A waffle iron turns on a journal at its front, which lies in an open notch in an aluminium post. The journal is split lengthwise: one half belongs to the lid. This part lines the notch and carries the journal.

Positions are from the turning axis and the middle of the journal's waist.
- Notch: U-shaped, radius 17 mm, sides opening 2° each, from 24 mm in front to 6 mm behind, top 31 mm above the axis.
- Fixing: M3 thread 13.5 mm in front, starting 19 mm below the axis in a recess 9.3 mm across and 2 mm deep.
- Journal: waist radius 9.75 mm, 15 mm long; collars of radius 14.5 mm at both ends.
- The lid's half lifts out upward; the closed journal turns half a turn by hand.
- Parted halves must be guided together without jamming.
- Load 85 N down; about 150 °C; batter and wet cloths.
- 8,000 a year.

The liner has to be a bearing, a guide and a heat-resistant surface in one, so I mould it in mineral-filled phenolic, good for 180 °C.

The outside follows the notch and is 26 mm long. The wall is 1.8 mm, which leaves 0.7 mm round the collars. Only a saddle at the rear touches the journal. It is about 9 mm long and lies inside the 15 mm waist with room at both ends. Its radius is 10.05 mm, 0.3 mm more than the waist. At 85 N the pressure is about 85 / (19.5 × 9) = 0.5 MPa.

Above its round bottom the saddle flares 25° each side. That is steep enough for parted halves to slide down and close under their own weight.

The screw goes in front of the saddle, where the floor is free. Its head is sunk in the wall, clear of the collar. A 9 mm boss under the floor enters the recess and locates the liner.

CAD program (FreeCAD, mm):

```python
"""Notch liner. The origin is on the turning axis, 130 mm behind the middle of the journal's waist; y runs to the rear, z up."""

from math import cos, radians, sin, tan
import FreeCAD as App
import Part
from FreeCAD import Vector

NOTCH_R = 17
LINER_Y, LINER_H, LINER_WALL, SADDLE_Y, SADDLE_FLARE = (-151, -125), 29, 1.8, -134.5, 25
LINER_SCREW, LINER_BOSS, LINER_SEAT = (0, -143.5), (9, 2), -NOTCH_R  # in front of the saddle, its head sunk
WAIST_R = 9.75


def peg(d, z0, z1, draft, at=(0, 0)):
    """A round form, d across at z0, that narrows toward z1; a negative draft widens it."""
    end_r = d / 2 - abs(z1 - z0) * tan(radians(draft))
    return Part.makeCone(d / 2, end_r, z1 - z0, Vector(*at, z0))


def block(w, d, z0, z1, draft, at=(0, 0)):
    """A rectangular form, w x d at z0, that narrows toward z1."""
    inset = (z1 - z0) * tan(radians(draft))
    x, y = w / 2, d / 2
    # a wedge narrows along its own y, so it is stood upright
    wedge = Part.makeWedge(-x, 0, -y, inset - y, inset - x, x, z1 - z0, y, y - inset, x - inset)
    wedge.Placement = App.Placement(Vector(*at, z0), App.Rotation(Vector(1, 0, 0), 90))
    return wedge


def trough(r, y0, y1, height, draft):
    """A U along y, round below z = 0, whose sides open upward."""
    x, z = r * cos(radians(draft)), -r * sin(radians(draft))
    top = x + (height - z) * tan(radians(draft))
    left, right = Vector(-x, y0, z), Vector(x, y0, z)
    top_right, top_left = Vector(top, y0, height), Vector(-top, y0, height)
    wire = Part.Wire([
        Part.Arc(left, Vector(0, y0, -r), right).toShape(),
        Part.LineSegment(right, top_right).toShape(),
        Part.LineSegment(top_right, top_left).toShape(),
        Part.LineSegment(top_left, left).toShape(),
    ])
    return Part.Face(wire).extrude(Vector(0, y1 - y0, 0))


y0, y1 = LINER_Y
inside = trough(NOTCH_R - LINER_WALL, y0 - 1, y1 + 1, 40, 2)
waist = trough(WAIST_R + 0.3, y0 - 1, y1 + 1, 40, SADDLE_FLARE)  # flared, so that parted halves don't wedge
saddle = block(60, 20, -NOTCH_R, 17, 1.5, (0, SADDLE_Y + 10)).cut(waist)  # saddle for the journal's waist
bore = inside.cut(saddle)

# the boss ends within the wall
liner_boss = peg(LINER_BOSS[0], -NOTCH_R - LINER_BOSS[1], 1.5 - NOTCH_R, -5, LINER_SCREW)

# the drafted ends are y1 - y0 apart at the liner's lowest line, 1 mm above the block's base
ends = block(60, y1 - y0 + 2 * tan(radians(1)), -NOTCH_R - 1, 40, 1, (0, (y0 + y1) / 2))

result = (
    trough(NOTCH_R, y0 - 1, y1 + 1, LINER_H, 2)
    .common(ends)
    .cut(bore)
    .fuse(liner_boss)
    .cut(peg(6, LINER_SEAT, LINER_SEAT + 3, -2, LINER_SCREW))
    .cut(peg(3.4, LINER_SEAT - LINER_BOSS[1], LINER_SEAT, -2, LINER_SCREW))
    .removeSplitter()
)
Part.show(result)
```
